Background: a rack for wafer frames has two upright side walls that must stay parallel and at the right distance. This part joins them low down, towards the back.

Requirements, in mm from the middle of its underside:
- Fits between flat wall faces 370 apart.
- Each wall offers clearance holes for two M4 screws, 22 in front of and behind the middle, and a slip hole for a 3 mm dowel between them, all 7 up. The screws enter 7.5; the dowel stands 4 into the wall.
- Wall ledges and frames above leave 17.5 of height. There is 100 free in front and 80 behind.
- It hangs 0.5 above the machine stage and must not touch it.
- It must drain after washing in deionised water.
- The whole rack may weigh 6.5 kg, so mass counts.

Solid, a bar of 370 × 72 × 17 mm would weigh 1.2 kg. Hollowed from below it comes to about 0.4 kg, so I mill it from 6061-T6 and anodise it against the wash water.

What remains is a 4 mm web on top, a 10 mm block at each end for the M4 threads and the dowel, and a rib 5 mm thick along the front edge. The rib keeps the full 17 mm height and does most of the work against sagging: its second moment is about 2,000 mm⁴, against some 360 for the web behind it.

The hollow is open below and at the back, so water runs out. Its two front corners have a 9 mm radius, which a stout cutter leaves in one pass. The dowel seats are 2.98 mm for a tight fit. The top front edge has a 3 mm chamfer, and a 3 mm hole marks the centre.

The model, in OpenSCAD:

```openscad
// Rear member.

$fn = 96;

SPAN = 370;  // between the walls' seat faces
SEAT = SPAN / 2;
M4 = 4;
M4_CORE = 3.3;
CORE_EXTRA = 2;
DOWEL_SEAT = 2.98;  // tight in the cross members
DOWEL_SEAT_DEPTH = 7;
MEMBER_H = 17;
MEMBER_END = 10;
RIB_T = 5;
HOLLOW_L = SPAN - 2 * MEMBER_END;
HOLLOW_H = 13;
HOLLOW_R = 9;
REAR_W = 72;
REAR_CHAMFER = 3;
MARK_D = 3;
MARK_Y = 8;  // centre hole behind the rear member's front edge
MEMBER_SCREW_Z = 7;
MEMBER_SCREW_EDGE = 14;
SIDES = [-1, 1];  // left, right
eps = 0.01;

// Children at the place (y, z) of the plane x, looking left (-1) or right (1).
module facing(side, x, y, z) {
    translate([x, y, z]) rotate([0, side * 90, 0]) children();
}

// A round hole, down from z = 0.
module blind_hole(d, depth) {
    translate([0, 0, -depth]) cylinder(h = depth + eps, d = d);
}

// The room of a blind tapped hole, down from z = 0.
module tapped_hole(d, core, depth) {
    blind_hole(d, depth + eps);
    blind_hole(core, depth + CORE_EXTRA);
}

// A bar with two screws and a dowel in each end.
module plain_member(width) {
    difference() {
        translate([-SPAN / 2, -width / 2, 0]) cube([SPAN, width, MEMBER_H]);
        for (side = SIDES) {
            for (s = SIDES)
                facing(side, side * SEAT, s * (width / 2 - MEMBER_SCREW_EDGE), MEMBER_SCREW_Z)
                    tapped_hole(M4, M4_CORE, MEMBER_END);
            facing(side, side * SEAT, 0, MEMBER_SCREW_Z)
                blind_hole(DOWEL_SEAT, DOWEL_SEAT_DEPTH);
        }
    }
}

// A rectangle with rounded corners, centred in x, its low side at y = 0.
module rounded_rectangle(l, w, r) {
    translate([-l / 2 + r, r])
        offset(r = r) square([l - 2 * r, w - 2 * r]);
}

difference() {
    plain_member(REAR_W);

    // Hollow behind its front rib
    translate([0, RIB_T - REAR_W / 2, -eps])
        linear_extrude(HOLLOW_H + eps)
            rounded_rectangle(HOLLOW_L, 2 * REAR_W, HOLLOW_R);

    // Chamfer along the top front edge
    translate([0, -REAR_W / 2, MEMBER_H])
        rotate([90, 0, 90])
            linear_extrude(SPAN + 2 * eps, center = true)
                polygon([
                    [-eps, -REAR_CHAMFER - eps],
                    [REAR_CHAMFER + eps, eps],
                    [-eps, eps]
                ]);

    translate([0, MARK_Y - REAR_W / 2, -eps])
        cylinder(h = MEMBER_H + 2 * eps, d = MARK_D);
}
```
